- Joins a robot's flared plastic skirt to the frame inside it, at one corner. The skirt must come off from outside with a long key.
- Datum: the M4 thread in the frame's rail, at the rail's face. The screw's axis is level, and y runs along it out towards the skirt.
- The skirt is a 3 mm formed shell, painted outside. It curves round this corner and leans inwards by about 35° towards the top.
- A 9 mm hole in the shell lies on the screw's axis, at about y = 137. It stays open, so rain comes in there and must not reach the electronics.
- Formed shells vary by a millimetre or so; the screw must still line up.
- Load: about 75 N in any direction, a quarter of the skirt's share in a kerb knock.
- 60 a year. The other corners curve differently.

A block has to fill the space between a flat rail and a doubly curved shell, and each corner has its own shape. Printing in nylon powder makes that without a tool, and PA12 is tough enough to be screwed and bonded.

The boss is 22 mm high. Its end and outer flank follow the shell's inside at 1.2 mm, the glue line. The underside may reach 174 mm and the top only 124 mm, because the shell leans in. It is bonded while screwed to a jig that copies the frame, so the screw lines up and the glue takes up the shell's scatter. A gap of 0.2 mm is too thin for that: a shell that lies 1 mm further in meets such a boss 0.8 mm too soon. The gap of 1.2 mm leaves 0.2 to 2.2 mm for a gap-filling adhesive.

Screw and key travel down a channel 9.5 mm high. The screw's head bears on a 6 mm floor with a 4.5 mm hole, so the clamping force goes straight into the rail and not through the glue.

The channel is open towards the shell, but the boss is bonded all round it. Rain that enters by the hole is in a blind pocket and can only leave the way it came.

The model, in CadQuery:

```python
"""Right near skirt boss. The origin is the thread at the rail's face and z is up, but the boss runs out along -y, against the brief's y."""

import math
import cadquery as cq

WALL = 3
BOND = 1.2  # glue line; a shell that lies 1 further in or out leaves 0.2 to 2.2
WAIST_R = 40
HEM_Z = 464
SKIRT = ((444, 361, -477, 475, 3.9, 0), (464, 360, -476, 474, 3.9, 0), (484, 358, -474, 472, 3.9, 0), (555, 314, -420, 416, 3.3, 0),
         (615, 282, -364, 372, 2.9, 0), (680, 249, -308, 334, 2.6, 0), (760, 208, -246, 284, 2.5, 0))
SCOOP_X, SCOOP_Y, SCOOP_RUN, SCOOP_DRAFT, SCOOP_EDGE = 302, 120, 75, 3, 12
SKIRT_SCREW_Z, SKIRT_SCREWS = 591, {-1: (272, -232), 1: (255, 268)}  # x, and y where the hole opens
BOSS_H, BOSS_REACH, BOSS_CHANNEL, BOSS_FLOOR = 22, (12, 35), 9.5, 6  # the reach is inboard and outboard of the screw
SKIRT_BOSS_L = {-1: (174, 124), 1: (106, 70)}
POST = 30
POST_Y = (-75, 175)
RAIL_T = 5


def blend(rows):
    """A function from 0..1 to a row, on curves that pass through the given rows without overshoot; and the length of those curves."""
    steps = [math.hypot(b[0] - a[0], max(abs(v - u) for u, v in zip(a[1:4], b[1:4]))) for a, b in zip(rows, rows[1:])]
    rates = [[(v - u) / h for u, v in zip(a, b)] for a, b, h in zip(rows, rows[1:], steps)]
    slopes = [rates[0], *([2 * p * q / (p + q) if p * q > 0 else 0 for p, q in zip(a, b)] for a, b in zip(rates, rates[1:])), rates[-1]]
    run = [sum(steps[:k]) for k in range(len(steps) + 1)]

    def row(share):
        k = min(max(sum(start <= share * run[-1] for start in run) - 1, 0), len(steps) - 1)
        t, h = (share * run[-1] - run[k]) / steps[k], steps[k]
        return [(1 + 2 * t) * (1 - t) ** 2 * a + t * (1 - t) ** 2 * h * p + t * t * (3 - 2 * t) * b + t * t * (t - 1) * h * q
                for a, b, p, q in zip(rows[k], rows[k + 1], slopes[k], slopes[k + 1])]
    return row, run[-1]


def on_row(row, angle):
    """The point of a row's outline at an angle from +y."""
    z, half, y0, y1, n, mid = row
    c, s = math.cos(angle), math.sin(angle)
    r = (abs(c) ** n + abs(s) ** n) ** (-1 / n)
    y = (y1 - mid if c > 0 else mid - y0) * r * c
    return cq.Vector(half * r * s, mid + y, z)


def skin(rows, inset=0):
    """The solid lofted through the rows, with its surface moved in by inset."""
    row, length = blend(rows)
    count, round_it, step, wires = max(round(length / 16), 14), 40, 0.001, []
    for i in range(count + 1):
        below, here, above = (row(i / count + k * step) for k in (-1, 0, 1))
        points = []
        for angle in (2 * math.pi * j / round_it for j in range(round_it)):
            inward = (on_row(here, angle + step) - on_row(here, angle - step)).cross(on_row(above, angle) - on_row(below, angle))
            points.append(on_row(here, angle) + inward.normalized() * inset)
        if i in (0, count):
            level = round(sum(p.z for p in points) / round_it, 1)
            points = [cq.Vector(p.x, p.y, level) for p in points]
        edge = cq.Edge.makeSpline(points, periodic=True, parameters=[float(j) for j in range(round_it + 1)])
        wires.append(cq.Wire.assembleEdges([edge]))
    return cq.Solid.makeLoft(wires)


CLEAR = {3: 3.4, 4: 4.5, 5: 5.5, 6: 6.6, 8: 9}


def skirt_body(inset=0):
    """The flared skirt with a scoop in each side."""
    slant = inset * math.tan(math.atan2(100, SCOOP_RUN * 1.5) / 2)
    x, y = SCOOP_X - inset, SCOOP_Y + slant
    scoop = (
        cq.Sketch()
        .polygon([(x, -y), (x + 100, -y - SCOOP_RUN * 1.5), (x + 100, y + SCOOP_RUN * 1.5), (x, y), (x, -y)])
        .vertices("<X")
        .fillet(WAIST_R + inset)
    )
    cutter = cq.Workplane("XY", origin=(0, 0, HEM_Z - 30)).placeSketch(scoop).extrude(200, taper=-SCOOP_DRAFT)
    body = (
        cq.Workplane(obj=skin(SKIRT, inset))
        .cut(cutter)
        .cut(cutter.rotate((0, 0, 0), (0, 0, 1), 180))
    )
    flare = max((f for f in body.faces().vals() if f.geomType() == "BSPLINE"), key=lambda f: f.Area())
    rim = [e for e in flare.Edges()
           if e.positionAt(0.5).z > SKIRT[0][0] + 1 and abs(e.positionAt(0.5).x) > SCOOP_X - 20]
    return body.newObject(rim).fillet(SCOOP_EDGE - inset)


def screw_boss(wall, at, side, way, lengths):
    """A boss round its seat's origin. The screw comes along its channel and bears on its floor. The channel runs out into the wall beyond the screw's mouth,
    and the boss is bonded to the wall all round it, so rain that comes in by the mouth can only leave by it.
    Bosses are bonded while they are screwed to a jig that copies the frame, so the screws line up and the glue line takes up the shell's scatter."""
    (under, top), (inboard, outboard), h, half = lengths, BOSS_REACH, BOSS_H / 2, BOSS_CHANNEL / 2
    channel = (
        cq.Workplane("XY")
        .box(outboard + half, under - BOSS_FLOOR, BOSS_CHANNEL)
        .translate((side * (outboard - half) / 2, way * (under + BOSS_FLOOR) / 2, 0))
    )
    hole = cq.Workplane("XZ").circle(CLEAR[4] / 2).extrude(-way * BOSS_FLOOR)
    return (
        cq.Workplane("YZ", origin=(-side * inboard, 0, 0))
        .polyline([(0, -h), (way * under, -h), (way * top, h), (0, h)])
        .close()
        .extrude(side * (inboard + outboard))
        .intersect(wall.translate(tuple(-v for v in at)))
        .cut(channel)
        .cut(hole)
    )


def skirt_seat(side, end):
    return side * SKIRT_SCREWS[end][0], POST_Y[end > 0] + end * (POST / 2 + RAIL_T), SKIRT_SCREW_Z


side = -1
end = -1

at = skirt_seat(side, end)

result = screw_boss(skirt_body(WALL + BOND), at, side, end, SKIRT_BOSS_L[end])
```
